This tray carries a serving robot's battery, 140 wide, 230 long, 80 high and 4.9 kg, and slides forward with it over the base's flat floor, so that one person can change it with the robot standing. Measured from the battery's middle, two catches stand in front at (±48, 138), each with a 9 mm neck under an 18 mm head that leaves 2.3 mm above the floor; behind, the floor has M5 threads at (±48, -164), and two upright tabs at the way in leave 154 mm between them. Two straps, 25 wide and 1.5 thick, hold the battery at 60 mm ahead of and behind its middle, against the jolts of 7 mm door sills. The shop builds 150 a year.

The catches leave 2.3 mm, so I take 2 mm S235, laser-cut and folded. At 150 a year that needs no tool.

Lips 26 mm high stand on all four sides, 1.5 mm clear of the battery. At the sides, that gap is just the strap's thickness: the strap runs down beside the battery and out through a slot, 30 x 5 mm, in the lip. Over the lips the tray is 147 mm wide, and 150 with the straps, so it passes the tabs with 2 mm a side.

The end lips are only 50 mm long. To either side of them the floor runs on flat, as two prongs in front and two behind. The front prongs have slots 9.6 mm wide, whose mouths open to 18 mm so that they find the necks unseen. The rear ones have 5.5 mm holes for thumb screws, within reach from behind.

The model, in build123d:

```python
"""Battery tray. Carries the strapped battery. Its forked nose slides under two catches, and two thumb screws hold its tail."""

from build123d import *

GAP = 0.6  # where a cut edge meets a piece that is located elsewhere
CLEAR = {3: 3.4, 4: 4.5, 5: 5.5, 6: 6.6, 8: 9}
THIN_T = 2  # the tray's sheet
BATTERY = (140, 230, 80)
STRAP_T = 1.5
STRAP_Y = 60
STRAP_SLOT = (30, 5)
STRAP_Z = 14
TRAY_HALF, TRAY_END, TRAY_NOSE = BATTERY[0] / 2 + STRAP_T + THIN_T, -176, 150  # the tray slides out aft
TRAY_LIP, TRAY_SIDE_LIP, TRAY_END_LIP = 26, 200, 50
TRAY_SCREW_X, TRAY_SCREW_Y, CATCH_Y = 48, -164, 138
CATCH_NECK = 9


def folded(points, thickness, inner=0):
    """Section of a folded strip along its middle line; the inner radius is one thickness, unless given."""
    with BuildSketch() as section:
        with BuildLine():
            FilletPolyline(points, radius=(inner or thickness) + thickness / 2)
        trace(line_width=thickness)
    return section.sketch


BOTH_SIDES = [Rot(0, 0, 180), Rot(0, 0, 0)]  # left, right
BOTH_ENDS = BOTH_SIDES  # rear, front

t, end = THIN_T, BATTERY[1] / 2 + STRAP_T + THIN_T
lip = Plane.XZ * folded([(-3 * t, t / 2), (-t / 2, t / 2), (-t / 2, TRAY_LIP)], t)
sides, ends = [side * Pos(TRAY_HALF, 0) for side in BOTH_SIDES], [side * Rot(0, 0, 90) * Pos(end, 0) for side in BOTH_ENDS]
with BuildPart() as tray:
    with BuildSketch():
        with Locations((0, (TRAY_END + TRAY_NOSE) / 2)):
            RectangleRounded(2 * (TRAY_HALF - 3 * t), TRAY_NOSE - TRAY_END, 5)
        with Locations([place * Pos(-3 * t, 0) for place in ends]):
            Rectangle(-TRAY_END, TRAY_END_LIP + 2 * t, align=(Align.MIN, Align.CENTER), mode=Mode.SUBTRACT)
        with Locations([(side * TRAY_SCREW_X, TRAY_SCREW_Y) for side in (-1, 1)]):
            Circle(CLEAR[5] / 2, mode=Mode.SUBTRACT)
        with Locations([(side * TRAY_SCREW_X, TRAY_NOSE) for side in (-1, 1)]):
            SlotCenterToCenter(2 * (TRAY_NOSE - CATCH_Y), CATCH_NECK + GAP, rotation=90, mode=Mode.SUBTRACT)
            RegularPolygon(CATCH_NECK, 4, mode=Mode.SUBTRACT)  # lead-in
    extrude(amount=t)
    for places, length in ((sides, TRAY_SIDE_LIP), (ends, TRAY_END_LIP)):
        for place in places:
            extrude(place * lip, amount=length / 2, both=True)
    with BuildSketch(Plane.YZ):
        with Locations([(y, STRAP_Z) for y in (-STRAP_Y, STRAP_Y)]):
            RectangleRounded(*STRAP_SLOT, 2)
    extrude(amount=TRAY_HALF, both=True, mode=Mode.SUBTRACT)

result = tray.part
```
